A sliding carriage holds a 96-well filter plate over a vacuum compartment. This part seals the plate's skirt to the carriage. Heights are from the carriage's seat floor.

- Seat: 86.2 x 128.4 mm, with walls 11 mm high.
- Opening through the floor: 75 x 113 mm, corners R5.5. It must stay clear.
- Plate: base 85.48 x 127.76 mm, with outlets ending 6 mm below its skirt.
- When the carriage slides, the outlets cross a wall whose top is at -6 mm. They must clear it by at least 1 mm.
- Suction reaches 70 kPa and presses the plate down with about 600 N. Sealing must start under the plate's own weight.
- Wetted by salt buffers and ethanol, and rinsed after use.
- 300 a year.

Height decides this seal as much as tightness does. With the skirt on the bare seat, the outlets would end exactly level with the wall they cross. A 2 mm gasket lifts them 2 mm clear, and leaves 9 mm of seat wall to locate the plate.

EPDM rubber suits water-based buffers and ethanol, and it is soft enough to close small gaps as suction begins. The shape is flat with one thickness, so it is simply cut from sheet.

The outside matches the plate's base at 85.48 x 127.76 mm and drops into the seat without buckling. The window repeats the carriage's 75 x 113 mm opening. That leaves webs 5.2 mm wide on the long sides and 7.4 mm on the short ones. Both are more than twice the thickness, so the frame lies flat.

CAD program (build123d, mm):

```python
"""Plate gasket."""

from build123d import *

SBS = (85.48, 127.76)
OPENING = (75, 113)
GASKET = 2
CUT = Mode.SUBTRACT
outer = SBS
r = 3
thick = GASKET

with BuildPart() as seal:
    with BuildSketch():
        RectangleRounded(*outer, r)
        RectangleRounded(*OPENING, 5.5, mode=CUT)
    extrude(amount=thick)

result = seal.part
```
